- Job: close the top or bottom of a small flying robot's drive frame, and hold its two side plates parallel.
- The side plates' inner faces are 2.68 mm apart and their outer faces 3.0 mm.
- Measured back from the frame's front edge, their slots are centred at 2.0, 4.2 and 6.4 mm. Each is 1.15 × 0.24 mm.
- Four upright cross sheets, 0.16 mm thick, each put a central 1.0 mm tab through this part. Their centres are at 0.5, 3.05, 5.35 and 7.43 mm.
- The frame is 7.95 mm long here.
- A marker ball's base, 0.9 mm across, may be glued on 0.5 mm from the front edge and 0.6 mm off centre.
- The frame carries 0.6 N along its length, reversing at 330 Hz.
- Every milligram counts. 80 are needed a year.

The part works as a web between two side plates. The middle of a web carries shear, so where I open it the rungs must take that load in bending. They can: if the whole 0.6 N crossed from one plate to the other here, the stiffer end rungs would take most of it, and each middle rung less than a quarter, 0.15 N. The two 0.18 mm strips beside a middle slot would then see less than 0.075 N × 0.575 mm / (0.16 × 0.18² / 6 mm³) = 50 MPa, without help from the glued tab. The end rungs' strips are twice as wide, and would see about 25 MPa even at 0.3 N a rung. Carbon sheet with fibres both ways bears several hundred. I cut it by laser from 0.16 mm carbon sheet, 7.95 × 2.68 mm, with three 1.0 mm tabs a side that end flush with the outer faces.

Three openings, each 2.0 mm wide, leave rails of 0.34 mm and rungs where the cross sheets stand. They remove (1.75 + 1.70 + 1.30) × 2.0 = 9.5 mm², or 45% of the plain rectangle.

The middle rungs are 0.6 mm long, which leaves 0.18 mm on each side of a 0.24 mm slot. The end rungs are 1.0 mm long, and the front one takes the whole marker base.

The tabs have 0.08 mm chamfers, so they find their slots under tweezers.

CAD program (CadQuery, mm):

```python
"""Ladder."""

import cadquery as cq

SHEET = 0.16  # airframe
PLAY = 0.08  # of a sheet in its slot, filled with glue: more than the laser's 0.05 and the sheet's 0.02 together
TAB, LEAD_IN = 1.0, 0.08
RELIEF = 0.075  # the beam leaves the ends of slots and notches round
SLOT = TAB + 2 * RELIEF
WIDTH = 3.0
INNER = WIDTH - 2 * SHEET
LENGTH = 7.95
SEAT_X = -7.35  # face of the back plate
LADDER_TABS = (-2.0, -4.2, -6.4)
LADDER_OPENING, RUNG, END_RUNG = 2.0, 0.6, 1.0
RIBS_X = (-3.05, -5.35)
FRONT_PLATE_X = -0.5


def tongue(length, width=TAB):
    """A tab at each end, along y, with a lead-in at every corner."""
    return cq.Workplane("XY").rect(width, length).extrude(SHEET).edges("|Z").chamfer(LEAD_IN)


rungs = [(0, -END_RUNG), *((x + RUNG / 2, x - RUNG / 2) for x in RIBS_X), (END_RUNG - LENGTH, -LENGTH)]
ladder = cq.Workplane("XY").center(-LENGTH / 2, 0).rect(LENGTH, INNER).extrude(SHEET)
for x in LADDER_TABS:
    ladder = ladder.union(tongue(WIDTH).translate((x, 0, 0)))
for (_, ahead), (behind, _) in zip(rungs, rungs[1:]):
    opening = (
        cq.Workplane("XY")
        .center((ahead + behind) / 2, 0)
        .rect(ahead - behind, LADDER_OPENING)
        .extrude(SHEET)
    )
    ladder = ladder.cut(opening)
slots = (
    cq.Workplane("XY")
    .pushPoints([(x, 0) for x in (FRONT_PLATE_X, *RIBS_X, SEAT_X - SHEET / 2)])
    .rect(SHEET + PLAY, SLOT)
    .extrude(SHEET)
)

result = ladder.cut(slots)
```
